- Datum: the top of a ball bearing, z = 0, z toward the motor.
- The part takes the drive from a blender's motor and passes it to a steel core, softening shocks.
- Core: hub 14 mm in diameter, z 0.5 to 6.1; six arms 4.5 mm wide, z 2.3 to 4.5, out to radius 16 mm; at each arm's end a prong from radius 13.5 to 16, up to z 9.5. An M5 left-hand thread runs through the hub, and stays open for the shaft, which ends at z 6.5.
- Motor driver: six teeth at 60°, between 20 and 38 mm diameter, tips at z 7.5, roots at z 15.5. It can sit 1 mm off centre, and comes down at any angle.
- Rotation: anticlockwise seen from the motor, 20,000 rpm.
- Torque: 0.2 N m running, 1 N m at a jam.
- Below lies a fixed plate with its top at z 0.5; keep 1 mm clear.
- Splashes of juice and oil, warm air.
- 100,000 a year.

Shock and offset call for rubber, speed for a stiff one: NBR of 90 Shore A, which also stands oil. It is moulded and bonded over the primed core, so that arms and prongs are buried in it.

The disc is 40.2 mm across and 5 thick, with its underside 1 mm above the plate. Six teeth rise 8.3 mm from it, to z 14.8, just short of the driver's roots. Each has an upright face for the drive, and a back that curves down to the disc over 41°. A driver tooth that lands on the steep part of a back slides down it and turns the coupling into mesh. Over the first 11° or so from the crest the back slopes by less than 27°, and rubber's friction, 0.5 or more when dry, can hold the tooth there. The blender's cup then stands high, and must be lifted, turned a little and set down again.

If one tooth takes the whole jam, 67 N on about 7 × 8.5 mm is 1.1 MPa.

Crests are rounded by 0.7 mm and roots blended by 0.4, against tearing. The outside leans in by 7°, so the part leaves its mould easily. A shallow recess in the middle leaves the core's thread open.

The model, in FreeCAD:

```python
"""Coupling. Its underside is z = 0, 1.5 mm above the top of the bearing.

HUB_TOP, COUPLING_BASE, INSERT_TOP, ARM_Z and PRONG_TOP count from a level 25.5 mm below the top of the bearing.
"""

import FreeCAD as App
import Part
from FreeCAD import Vector
from math import radians, sin, tan

DRAFT = 1
PLATE_T = 0.5
HUB_TOP = 26
COUPLING_BASE, COUPLING_R, DISC_H, COUPLING_DRAFT = 27, 20.1, 5, 7
TEETH, TOOTH_H, TOOTH_R, TOOTH_SPAN, TOOTH_CURVE = 6, 8.3, 10, 41, 1.8
TOOTH_ROUND, TOOTH_BLEND = 0.7, 0.4
RECESS_D, RECESS_DEPTH = 17.2, 1.2
INSERT_D, INSERT_TOP, INSERT_SINK_D, INSERT_SINK = 14, 31.6, 8, 0.4
INSERT_BOSS_D, INSERT_BOSS_H = 9.5, 0.5  # bears on the inner ring only
INSERT_RELIEF_D, INSERT_RELIEF = 6.2, 1.2  # countersink over the run-out of the shaft's thread, so that the boss seats
ARM_Z, ARM_T, ARM_W, ARM_ROOT_R, ARM_R, ARM_TURN = 27.8, 2.2, 4.5, 8.5, 16, 16  # six buried arms key the rubber
PRONG_R, PRONG_TOP = 13.5, 35  # a prong on each arm holds its tooth in at speed
THREAD_D = 5
SLOPE, COUPLING_SLOPE = (tan(radians(angle)) for angle in (DRAFT, COUPLING_DRAFT))
BEARING_TOP = HUB_TOP - PLATE_T
INSERT_H = INSERT_TOP - BEARING_TOP
ORIGIN, Z_AXIS = Vector(0, 0, 0), Vector(0, 0, 1)


def rounded(corners):
    """A closed wire in the XZ plane from corners (x, z) or (x, z, radius)."""
    points = [Vector(c[0], 0, c[1]) for c in corners]
    count = len(points)
    stops = []  # the corner itself, or the start, middle and end of its arc
    for i, corner in enumerate(corners):
        point = points[i]
        if len(corner) == 2:
            stops.append([point])
            continue
        radius = corner[2]
        back = (points[i - 1] - point).normalize()
        ahead = (points[(i + 1) % count] - point).normalize()
        half = back.getAngle(ahead) / 2
        inward = (back + ahead).normalize()
        reach = radius / tan(half)
        middle = point + inward * (radius / sin(half) - radius)
        stops.append([point + back * reach, middle, point + ahead * reach])
    edges = []
    for i, stop in enumerate(stops):
        if len(stop) == 3:
            edges.append(Part.Arc(*stop).toShape())
        edges.append(Part.LineSegment(stop[-1], stops[(i + 1) % count][0]).toShape())
    return Part.Wire(edges)


def turned(corners):
    """A solid of revolution about z from corners (r, z) or (r, z, radius)."""
    return Part.Face(rounded(corners)).revolve(ORIGIN, Z_AXIS, 360)


def insert_plan(height):
    hub = Part.makeCylinder(ARM_ROOT_R, height, Vector(0, 0, -height / 2))
    arms = Part.makeBox(2 * ARM_R, ARM_W, height, Vector(-ARM_R, -ARM_W / 2, -height / 2))
    plan = hub.multiFuse([arms.rotated(ORIGIN, Z_AXIS, i * 360 / TEETH) for i in range(TEETH // 2)]).removeSplitter()
    upright = [e for e in plan.Edges if abs(e.tangentAt(e.FirstParameter).z) > 0.999]
    return plan.makeFillet(0.8, upright)


def make_coupling_insert():
    hub_r, low, high, top = INSERT_D / 2, ARM_Z - BEARING_TOP, ARM_Z + ARM_T - BEARING_TOP, PRONG_TOP - BEARING_TOP
    body = turned([(THREAD_D / 2, INSERT_RELIEF), (INSERT_RELIEF_D / 2, 0), (INSERT_BOSS_D / 2, 0), (INSERT_BOSS_D / 2 + 0.3, INSERT_BOSS_H), (hub_r, INSERT_BOSS_H),
                   (hub_r, low, 0.5), (ARM_R + 1, low), (ARM_R + 1, top), (PRONG_R, top), (PRONG_R, high, 1), (hub_r, high, 0.5),
                   (hub_r, INSERT_H), (INSERT_SINK_D / 2, INSERT_H), (THREAD_D / 2, INSERT_H - INSERT_SINK)])
    return body.common(insert_plan(2 * (top + 1)).rotated(ORIGIN, Z_AXIS, ARM_TURN))


def tooth():
    """The upright driven face looks clockwise; the curved back falls away anticlockwise, into the disc."""
    sections = []
    for share in (0, 0.18, 0.36, 0.54, 0.72, 0.9, 1.08):
        top = DISC_H + TOOTH_H * (1 - share ** TOOTH_CURVE)
        outside = COUPLING_R - 0.1 - top * COUPLING_SLOPE
        section = rounded([(TOOTH_R, 1), (COUPLING_R - 0.2, 1), (outside, top, TOOTH_ROUND + 0.1), (TOOTH_R + top * SLOPE, top, TOOTH_ROUND + 0.1)])
        sections.append(section.rotated(ORIGIN, Z_AXIS, share * TOOTH_SPAN))
    part = Part.makeLoft(sections, True, False, False, 8)
    driven = min(part.Faces, key=lambda f: f.CenterOfMass.y)
    return part.makeFillet(TOOTH_ROUND, [e for e in driven.Edges if e.CenterOfMass.z > 1.01])


def toothed_disc():
    """The coupling's outer form, without the insert's room."""
    disc = turned([(0, 0), (COUPLING_R, 0), (COUPLING_R - DISC_H * COUPLING_SLOPE, DISC_H, 0.5), (RECESS_D / 2, DISC_H, 0.3),
                   (RECESS_D / 2 - 0.2, DISC_H - RECESS_DEPTH), (0, DISC_H - RECESS_DEPTH)])
    one = tooth()
    teeth = [one.rotated(ORIGIN, Z_AXIS, i * 360 / TEETH) for i in range(TEETH)]
    disc = disc.multiFuse(teeth)
    roots = [e for e in disc.Edges
             if abs(e.valueAt(e.getParameterByLength(e.Length / 2)).z - DISC_H) <= 0.01 and not isinstance(e.Curve, Part.Circle)]
    return disc.makeFillet(TOOTH_BLEND, roots)


coupling_insert = make_coupling_insert().translated(Vector(0, 0, BEARING_TOP - COUPLING_BASE))
bore = Part.makeCylinder(INSERT_D / 2 - 1, DISC_H)
coupling = toothed_disc().cut(coupling_insert).cut(bore)

result = coupling
Part.show(result)
```
